Where a barbecue's handle meets the lid, heat would run straight into the metal tube that the cook holds. One of these parts goes between them at each end of the handle.

- Lid side: a flat, upright steel face, heated by the cooking. Its temperature is still to be measured.
- Handle side: the flat end of a 16 mm tube with an M6 thread on its axis.
- An M6 screw comes from inside the lid, through this part, into the tube. It must stay tight.
- The grip runs 67 mm beyond this part's outer end. The cook may lean on it with 100 N downward, shared by both ends.
- Rain, fat and cleaning agents.
- 40,000 a year.

Bakelite conducts heat poorly and, unlike a thermoplastic, doesn't soften and creep away under a tight screw. I mould it by compression. Whether it lasts at the lid's real temperature has to be tested. The steel screw still leads heat past it, several times what the bakelite lets through, so the grip's temperature has to be measured in the same test.

The spacer is 10 mm thick. The load then acts 77 mm from the lid, and each end sees 50 x 77 = 3850 Nmm. A base 36 mm across lets it lean on a radius of 18 mm, which pulls the screw by about 214 N. The tube's end leans on a radius of only 8 mm, 67 mm from the load, and pulls the same screw harder: 50 x 67 / 8 is about 419 N. That is still little for an M6.

From the base it narrows to 20 mm at the handle, just wider than the 16 mm tube. The cone saves material and sheds water.

A 6.6 mm bore clears the screw and opens to 7 mm at the handle end. Like the outer taper, that lets the part leave the mould.

The part in FreeCAD (millimetres):

```python
"""Handle spacer. Keeps the lid's heat from the handle."""

import FreeCAD as App
import Part
from FreeCAD import Vector

M6_HOLE = 6.6
SPACER_H = 10
SPACER_D = 36


def turned(*points):
    """A solid of revolution about z through points (r, z)."""
    corners = [Vector(r, 0, z) for r, z in points]
    profile = Part.Face(Part.makePolygon(corners + corners[:1]))
    return profile.revolve(Vector(0, 0, 0), Vector(0, 0, 1), 360)


result = turned(
    (M6_HOLE / 2, 0),
    (SPACER_D / 2, 0),
    (SPACER_D / 2 - 0.2, 3),
    (10, SPACER_H),
    (M6_HOLE / 2 + 0.2, SPACER_H),
)
Part.show(result)
```
